This part is the outer ring of a needle roller bearing: it sits unaided in a plain steel bore of 25.387 to 25.413 mm, may be 18.80 to 19.05 mm long, and is pushed in by a flat tool on one end, the datum. Inside it run 27 loose rollers, 2.493 mm across, which must leave 19.08 mm under them for a 19.05 mm shaft; each has a 13.7 mm body, 0.7 mm conical shoulders and end pins tapering from 1.3 to 1.1 mm, is 17.35 mm long overall, and needs 0.2 to 0.5 mm of end float. The rollers go in during assembly and must then stay in with the shaft out, under a later radial load of 6.5 kN (1.2 kN on one roller), with gear oil from a 3 mm drilling 9.5 mm from the datum, in 500,000 bearings a year.

The rollers fix the raceway at 19.08 + 2 × 2.493 = 24.07 mm, which leaves a wall of only 0.667 mm inside 25.4 mm. At this volume I draw the cup from 0.8 mm strip of SCM415, close to 16MnCr5, iron the wall to size and case harden it. It is made 0.05 mm oversize, so it grips at both housing limits.

The pushed end keeps the full 0.8 mm. Its pierced edge turns inward as a lip, 0.85 mm beyond the flange, over the roller pins. The far rim is thinned to 0.45 mm and stays soft, so that it can be curled into a matching lip once the rollers are in. Between the flanges the rollers have 19.05 - 0.8 - 0.45 - 17.35 = 0.45 mm of float, so 0.40 mm of each lip still covers the pins.

Both lips open to 19.4 mm and clear the shaft. The wall narrows by 8 degrees into the curl, which leads the cup into its bore. A 2.3 mm oil hole sits at mid-width.

The model, in FreeCAD:

```python
"""Cup, drawn as its housing closes it; before pressing in it is 0.05 mm larger across, 25.45 mm."""

import math
import FreeCAD as App
import Part
from FreeCAD import Vector

OUTSIDE_D = 25.4  # ABMA 18.2 inch series, for a housing bore of 25.387 to 25.413
BORE_D = 19.08  # under the rollers when mounted, for the 3/4 in shaft of ABMA 18.2
WIDTH = 19.05  # +0 / -0.25
STRIP = 0.8  # the thick flange keeps the strip's thickness; the wall is ironed a sixth thinner
CORNER_R = 1.4
OPENING_D = 19.4  # both lips clear a 3/4 in shaft
EDGE_R = 0.3
LIP_DEPTH = 1.65
LIP_TIP, LIP_ROOT = 0.35, 0.45  # a collar half as thick as the strip; its back slopes like the pins
LIP_ROOT_R = 0.2
RIM = 0.45  # the mouth is thinned from inside so that it curls
RIM_START, RIM_STEP_L = 17.5, 0.5  # where the raceway ends, and its ramp down to the rim
NECK_ANGLE, NECK_BLEND_R = 8, 8  # the wall runs smoothly into the curl
CURL_R, CURL_EDGE_R = 1.1, 0.6
CURL_TIP, CURL_ROOT = 0.3, 0.4  # the curled lip
CURL_DEPTH = 1.3
OIL_HOLE_D, OIL_HOLE_EDGE_R = 2.3, 0.15
OIL_HOLE_Z = WIDTH / 2
ROLLERS = 27
RING_GAP = 0.3  # all round the mounted ring, so that neighbours keep each other parallel
OUTSIDE_R = OUTSIDE_D / 2
OPENING_R = OPENING_D / 2
CHORD = math.sin(math.pi / ROLLERS)  # from roller to roller, for each mm of pitch diameter
ROLLER_D = round((BORE_D * CHORD - RING_GAP / ROLLERS) / (1 - CHORD), 3)
RACE_R = BORE_D / 2 + ROLLER_D
WALL = OUTSIDE_R - RACE_R
RIM_Z = RIM_START + RIM_STEP_L
FLANGE_OUTSIDE = [(OPENING_R, 0, EDGE_R), (OUTSIDE_R, 0, CORNER_R)]
FLANGE_INSIDE = [(OPENING_R + LIP_TIP, LIP_DEPTH), (OPENING_R + LIP_ROOT, STRIP, LIP_ROOT_R), (RACE_R, STRIP, CORNER_R - STRIP)]


def section(*corners):
    """A face in the XZ plane from its corners: (r, z), or (r, z, radius) where it is rounded."""
    points = [Vector(corner[0], 0, corner[1]) for corner in corners]
    turns = []
    for i, corner in enumerate(corners):
        point = points[i]
        if len(corner) == 2:
            turns.append((point,))
            continue
        radius = corner[2]
        back = (points[i - 1] - point).normalize()
        ahead = (points[(i + 1) % len(points)] - point).normalize()
        half_angle = back.getAngle(ahead) / 2
        length = radius / math.tan(half_angle)
        middle = point + (back + ahead).normalize() * (radius / math.sin(half_angle) - radius)
        turns.append((point + back * length, middle, point + ahead * length))

    edges = []
    for previous, turn in zip(turns[-1:] + turns, turns):
        edges.append(Part.LineSegment(previous[-1], turn[0]).toShape())
        if len(turn) == 3:
            edges.append(Part.Arc(*turn).toShape())
    return Part.Face(Part.Wire(edges))


def neck_r(z):
    """The outside radius of the cup where it narrows toward the curl."""
    return OUTSIDE_R - (z - RIM_START) * math.tan(math.radians(NECK_ANGLE))


# Outside: thick flange, seat, neck, curled flange
cup = section(
    *FLANGE_OUTSIDE, (OUTSIDE_R, RIM_START, NECK_BLEND_R),
    (neck_r(WIDTH), WIDTH, CURL_R), (OPENING_R, WIDTH, CURL_EDGE_R),
).revolve(Vector(0, 0, 0), Vector(0, 0, 1), 360)

# Raceway and thinned rim, with a ring channel for the pins behind each lip
raceway = section(
    (OPENING_R, LIP_DEPTH), *FLANGE_INSIDE, (RACE_R, RIM_START), (neck_r(RIM_Z) - RIM, RIM_Z),
    (neck_r(WIDTH - RIM) - RIM, WIDTH - RIM, CURL_R - RIM), (OPENING_R + CURL_ROOT, WIDTH - RIM, LIP_ROOT_R),
    (OPENING_R + CURL_TIP, WIDTH - CURL_DEPTH), (OPENING_R, WIDTH - CURL_DEPTH),
).revolve(Vector(0, 0, 0), Vector(0, 0, 1), 360)
cup = cup.cut(raceway)

# Oil hole, its outer edge rolled in by the punch
oil_hole = Part.makeCylinder(OIL_HOLE_D / 2, 3 * WALL)
oil_hole.Placement = App.Placement(
    Vector(OUTSIDE_R - 2 * WALL, 0, OIL_HOLE_Z),
    App.Rotation(Vector(0, 1, 0), Vector(0, 0, 1), Vector(1, 0, 0)),
)
cup = cup.cut(oil_hole)
edge_box = App.BoundBox(
    OUTSIDE_R - WALL / 2, -OIL_HOLE_D, OIL_HOLE_Z - OIL_HOLE_D,
    OUTSIDE_D, OIL_HOLE_D, OIL_HOLE_Z + OIL_HOLE_D,
)
cup = cup.makeFillet(OIL_HOLE_EDGE_R, [edge for edge in cup.Edges if edge_box.isInside(edge.CenterOfMass)])

result = cup
Part.show(result)
```
